This is the outermost tube of a three-section handheld microphone boom pole, the one the user holds. Distances run from its butt end.

- A 26 mm tube slides inside. Its tail moves from 21 to 767.5 mm and wears two half-shell guides, 85 mm long and 27.7 mm across.
- At full reach the guides stop on a ring 2.5 mm beyond this tube's mouth.
- The guides leave two opposite gaps, 2.4 mm wide. The sliding tube must not turn more than 2 degrees in all, under 2 N m.
- A lock sleeve with a 30.2 mm bore fits over the mouth. Foam grips with a 29 mm bore stretch over the outside.
- A plug with a 27.7 mm spigot closes the butt. The spigot has two opposite grooves, 2.4 mm wide and 0.7 mm deep, in line with the guides' gaps.
- Bending reaches 45 N m.
- Mass 250 g at most; outdoor use.
- 30,000 a year.

The length follows from the travel: 767.5 + 85 − 2.5 = 850 mm. Outside, 30 mm leaves 0.1 mm all round for bonding the sleeve and stretches the grips by 1 mm.

A 1 mm wall gives a 28 mm bore, so the guides have 0.3 mm of play. Its section modulus is 639 mm³, and 45 N m makes 70 MPa. Aluminium 6063-T6 yields at 170 MPa or more, and the tube weighs about 215 g. Anodising protects it outdoors.

To stop the sliding tube turning, two ribs run the full length of the bore, 2 mm wide and 0.7 mm high. They have 0.2 mm on each side in the guides' gaps, which is 1.7 degrees of play in all, and their tips stay 0.3 mm off the 26 mm tube. At the butt they run into the plug's grooves, with at least 0.2 mm on each side and 0.15 mm at the tips. At 2 N m each rib takes about 74 N. Extrusion forms the ribs with the tube, so it needs no machining beyond sawing and deburring. The ribs' corners are rounded by 0.2 mm.

The model, in OpenSCAD:

```openscad
// Base tube.

$fn = 96;

BASE_D = 30;
WALL = 1;
BASE_L = 850;
// two ribs along the bore keep the sliding tube from turning
KEY_W = 2;
KEY_H = 0.7;
KEY_ROUND = 0.2;

bore_r = BASE_D / 2 - WALL;

module ribs() {
    for (y = [bore_r, -bore_r])
        translate([0, y])
            offset(r = KEY_ROUND)
                square([KEY_W - 2 * KEY_ROUND, 2 * KEY_H - 2 * KEY_ROUND], center = true);
}

linear_extrude(height = BASE_L) {
    difference() {
        circle(d = BASE_D);
        circle(r = bore_r);
    }
    ribs();
}
```
